The sloping front cover of a mulcher needs a support at its forward end, and the oil tank behind it is the only solid thing near. The tank's front wall is upright, 116 mm wide and of 3 mm steel. Measured from that wall and the tank's top, the cover's underside passes 11 mm above the top at the wall and falls forward at 24 degrees. It ends 46 mm ahead. Two M6 screws come down through the cover, square to it, 25 mm ahead of the wall and 52 mm to each side of the middle. They are undone from above only. Allow for 500 N from someone leaning on the cover. One is needed per machine, 200 a year.

The screws are worked from above, so their nuts must be held in the bracket. I use clinch nuts on the underside, in 8.7 mm holes, where the screws pull them against the sheet.

The bracket is a strip of 4 mm S235, laser-cut and folded once. One leg stands on the tank's front wall, with 35 mm of its height below the tank's top for the weld. The other follows the cover's underside down at 24 degrees and stops about 5 mm short of the cover's end. The strip is 132 mm wide, which leaves 14 mm beyond each screw's centre and lets it overhang the tank by 8 mm on each side.

With 500 N at the cover's end, the worst place to lean, the fold sees at most 500 × 46 = 23 Nm. On a modulus of 132 × 4²/6 = 352 mm³, that is 65 MPa, against a yield of 235 MPa.

CAD program (build123d, mm):

```python
"""Nose bracket, drawn in the machine's axes: x forward, y to the left from the middle, z up. The tank's front wall is at x = 862 and its top at z = 340."""

from math import atan2, cos, degrees, dist, radians, sin, tan
from build123d import *

AHEAD, BACK, LEFT, RIGHT, UP, DOWN = (Vector(v) for v in ((1, 0, 0), (-1, 0, 0), (0, 1, 0), (0, -1, 0), (0, 0, 1), (0, 0, -1)))
SIDES = (-1, 1)  # right, left
CLINCH_D = 8.7
PIVOT = (480, 163)  # common axis of track frames, head arms and cross shaft
TUB_FRONT = 683
TRAY_Z = 237
TRAY_T = 3
DECK_Z = 537
DECK_T = 3
MID_POST_X = 85
REAR_POST_T = 3
FRONT_X, POST_T = 687, 4
PILLAR = 35
PILLAR_Z = (90, 390)
PUMP_PLATE_Y = -94
PUMP_PLATE_T = 6
PUMP_STAY = (TUB_FRONT - PILLAR / 2, PILLAR_Z[1])
PUMP_GUARD_SCREWS = [(PUMP_STAY[0], z) for z in (222, 368)]
ROOF_SCREW_Y = -149.5
TANK_X = (712, 862)
TANK_TOP = 340
FILLER = (764, -25)
SKIN_Y = 226
SKIN_T = 2
REAR_X = -185
REAR_CORNER, SIDE_CORNER = (REAR_X, 178), (-121, SKIN_Y)
REAR_SCREWS = [(s * 123, z) for z in (250, 521) for s in SIDES]
CORNER_SCREW, CORNER_SCREW_Z = 18, (270, 510)
SIDE_SCREWS, POST_SCREW = ((-76, 390), (MID_POST_X, 390)), (205, 311)
HOOD_Z = 573
HOOD_X = (135, 380)
SLOPE = 27.5
HOOD_SCREW, HOOD_REAR_SCREW = (512, 208), (-60, 100)
NOSE_END = (908, 333)
NOSE_SCREW = (888, 52)
NOSE_BRACKET_T = 4
CAP_SCREW_X = 814
THROTTLE = (-92, 82)
ROTOR = (1255, 190)
GUARD_T = 2
GUARD_H = 84
BACK_T = 4
GUARD_SCREW_U, GUARD_SCREW_Y = (37, 372, 712), 426
BATTERY = (-133, -70)
STRAP_X = -12
STRAP_SCREW = 94
BOX = (-105, 116)
BOX_SIZE = (110, 120, 62)
MODULES = {"Controller": ((-64, -115), (44, 110, 90)), "Tilt sensor": ((-64, 5), (36, 44, 24))}


def polar(centre, radius, angle):
    return centre[0] + radius * cos(radians(angle)), centre[1] + radius * sin(radians(angle))


def bearing_to(a, b):
    return degrees(atan2(b[1] - a[1], b[0] - a[0]))


def between(a, b, x):
    """Height at x of the line through a and b."""
    return a[1] + (b[1] - a[1]) * (x - a[0]) / (b[0] - a[0])


def heading(angle):
    return Vector(cos(radians(angle)), 0, sin(radians(angle)))


def side(place, y=0):
    return Vector(place[0], y, place[1])


def on_slope(x, under=0, y=0):
    """A point of the hood's front slope, or so far under it."""
    return Vector(x, y, HOOD_Z - (x - HOOD_X[1]) * tan(radians(SLOPE))) - SLOPE_UP * under


def on_guard(u, v=0):
    return polar(polar(PIVOT, u, GUARD_TILT), v, GUARD_TILT + 90)


def on_nose(x, under=0, y=0):
    return side((x, between(NOSE_TOP, NOSE_END, x)), y) - NOSE_UP * under


def on_corner(s, along, z, under=0):
    """A point of the rear panel's corner facet."""
    x, y = polar(polar(REAR_CORNER, along, CORNER_ANGLE), under, CORNER_ANGLE - 90)
    return Vector(x, s * y, z)


def corner_out(s):
    return on_corner(s, 0, 0) - on_corner(s, 0, 0, 1)


def module_screws(place, size):
    return [(place[0], place[1] + s * (size[1] / 2 + 9)) for s in SIDES]


SLOPE_UP = heading(90 - SLOPE)
NOSE_TOP = (575, on_slope(575).Z + 9)
NOSE_UP = heading(bearing_to(NOSE_TOP, NOSE_END) + 90)
CORNER_ANGLE, CORNER_L = bearing_to(REAR_CORNER, SIDE_CORNER), dist(REAR_CORNER, SIDE_CORNER)
GUARD_TILT = bearing_to(PIVOT, ROTOR)
CORNER_SCREWS = [(s, CORNER_L - CORNER_SCREW, z) for s in SIDES for z in CORNER_SCREW_Z]
GUARD_SCREWS, GUARD_UP = [(u, k) for k in SIDES for u in GUARD_SCREW_U], heading(90 + GUARD_TILT)
UNIT_SCREWS = [p for place, size in ((BOX, BOX_SIZE), *MODULES.values()) for p in module_screws(place, size)]
THROTTLE_SCREWS = module_screws(THROTTLE, (0, 120))
STUDS, HOOD_REAR_SCREWS = [(BATTERY[0] + STRAP_X, BATTERY[1] + s * STRAP_SCREW) for s in SIDES], [(HOOD_REAR_SCREW[0], s * HOOD_REAR_SCREW[1]) for s in SIDES]
CLINCHES = [  # the copy that has the nut, the nut's seat, and the way its body points
    *(("Tray-1", (REAR_X + SKIN_T + TRAY_T, *p), AHEAD) for p in REAR_SCREWS[:2]), *(("Tray-1", (*p, TRAY_Z - TRAY_T), DOWN) for p in UNIT_SCREWS + STUDS),
    *(("Deck-1", (REAR_X + SKIN_T + DECK_T, *p), AHEAD) for p in REAR_SCREWS[2:]), *(("Deck-1", (*p, DECK_Z - DECK_T), DOWN) for p in HOOD_REAR_SCREWS + THROTTLE_SCREWS),
    *(("Guard plate-1", side(on_guard(u, k * (GUARD_H - GUARD_T - BACK_T)), -GUARD_SCREW_Y), GUARD_UP * -k) for u, k in GUARD_SCREWS),
    *(("Nose bracket-1", on_nose(NOSE_SCREW[0], SKIN_T + NOSE_BRACKET_T, s * NOSE_SCREW[1]), -NOSE_UP) for s in SIDES), ("Nose-1", on_nose(CAP_SCREW_X, SKIN_T, FILLER[1]), -NOSE_UP)]
for k, (s, word) in enumerate(zip(SIDES, ("Right", "Left")), 1):
    CLINCHES += [(post, side(p, s * (SKIN_Y - SKIN_T - REAR_POST_T)), RIGHT * s) for post, p in zip((f"{word} rear post-1", f"Mid post-{k}"), SIDE_SCREWS)]
    CLINCHES += [(f"{word} rear post-1", on_corner(*p, SKIN_T + REAR_POST_T), -corner_out(s)) for p in CORNER_SCREWS if p[0] == s]
    CLINCHES += [(f"{word} front post-1", (FRONT_X - POST_T, s * POST_SCREW[0], POST_SCREW[1]), BACK)]
    CLINCHES += [(f"{word} side panel-1", on_slope(HOOD_SCREW[0], 3 * SKIN_T, s * HOOD_SCREW[1]), -SLOPE_UP)]
CLINCHES += [("Pump guard-1", side(p, PUMP_PLATE_Y - PUMP_PLATE_T - SKIN_T), RIGHT) for p in PUMP_GUARD_SCREWS] + [("Pump guard-1", side(PUMP_STAY, ROOF_SCREW_Y) + DOWN * SKIN_T, DOWN)]


def rod(d, start, way, length, mode=Mode.ADD):
    add(Solid.make_cylinder(d / 2, length, Plane(Vector(start), z_dir=way)), mode=mode)


def clinch_holes(copy):
    for owner, seat, way in CLINCHES:
        if owner == copy:
            rod(CLINCH_D, Vector(seat) + way, -way, 6, Mode.SUBTRACT)


def strips(profile, y):
    """The facets of a sheet that is bent along a side-view profile, from -y to y."""
    return [[side(a, -y), side(b, -y), side(b, y), side(a, y)] for a, b in zip(profile, profile[1:])]


def folded(t, r, inward, *facets, relief=0):
    """Sheet of thickness t behind flat facets. Each facet is bent (inside radius r) off the first earlier one that it meets; where it meets others, a seam is left."""
    rims = lambda f: list(zip(f, f[1:] + f[:1]))
    normal = lambda f: sum((a.cross(b) for a, b in rims(f)), Vector()).normalized()

    def met(f, g):
        for i, (a, b) in enumerate(rims(f)):
            e = (b - a).normalized()
            for k, (c, d) in enumerate(rims(g)):
                lo, hi = sorted(((c - a).dot(e), (d - a).dot(e)))
                if max((p - a).cross(e).length for p in (c, d)) < 1e-4 and min(hi, (b - a).length) - max(lo, 0) > 1:
                    return i, k, (d - c).dot(e) > 0

    faces, backs, bends = [], [], []
    for f in ([Vector(p) for p in f] for f in facets):
        parents = [j for j, g in enumerate(faces) if met(f, g)]
        f = f[::-1] if (met(f, faces[parents[0]])[2] if faces else normal(f).dot(inward) > 0) else f
        back = [0] * len(f)
        for j in parents:
            i, k, _ = met(f, faces[j])
            half = tan(radians(normal(f).get_angle(normal(faces[j])) / 2))
            convex = normal(faces[j]).dot(normal(f).cross(f[(i + 1) % len(f)] - f[i])) < 0
            back[i] = backs[j][k] = (r + t * convex) * half if j == parents[0] else t * half + 0.3
            bends += [(j, k, len(faces), i, convex)] * (j == parents[0])
        faces.append(f), backs.append(back)
    trimmed = []
    for f, back in zip(faces, backs):
        ins = [normal(f).cross(b - a).normalized() for a, b in rims(f)]
        trimmed.append([p + (u * (a - b * u.dot(v)) + v * (b - a * u.dot(v))) / (1 - u.dot(v) ** 2) for p, u, v, a, b in zip(f, ins[-1:] + ins, ins, back[-1:] + back, back)])
    solids = [Solid.extrude(Face(Wire.make_polygon(f)), normal(f) * -t) for f in trimmed]
    for j, k, m, i, convex in bends:
        (a, b), n1, n2 = rims(trimmed[j])[k], normal(faces[j]), normal(faces[m])
        e = (b - a).normalized()
        lo, hi = sorted((p - a).dot(e) for p in rims(trimmed[m])[i])
        a, b = a + e * (max(lo, 0) + relief), a + e * (min(hi, (b - a).length) - relief)
        section = Face(Wire.make_polygon([a, b, b - n1 * t, a - n1 * t]))
        solids.append(Solid.revolve(section, n1.get_angle(n2), Axis(a + n1 * (-r - t if convex else r), n1.cross(n2))))
    return solids[0].fuse(*solids[1:], tol=1e-5).clean()


under = [(p.X, p.Z) for p in (on_nose(TANK_X[1], SKIN_T), on_nose(NOSE_END[0] - 4, SKIN_T))]
with BuildPart() as bracket:
    add(folded(NOSE_BRACKET_T, 4, AHEAD, *strips([(TANK_X[1], TANK_TOP - 35), (TANK_X[1], between(*under, TANK_X[1])), under[1]], NOSE_SCREW[1] + 14)))
    clinch_holes("Nose bracket-1")

result = bracket.part
```
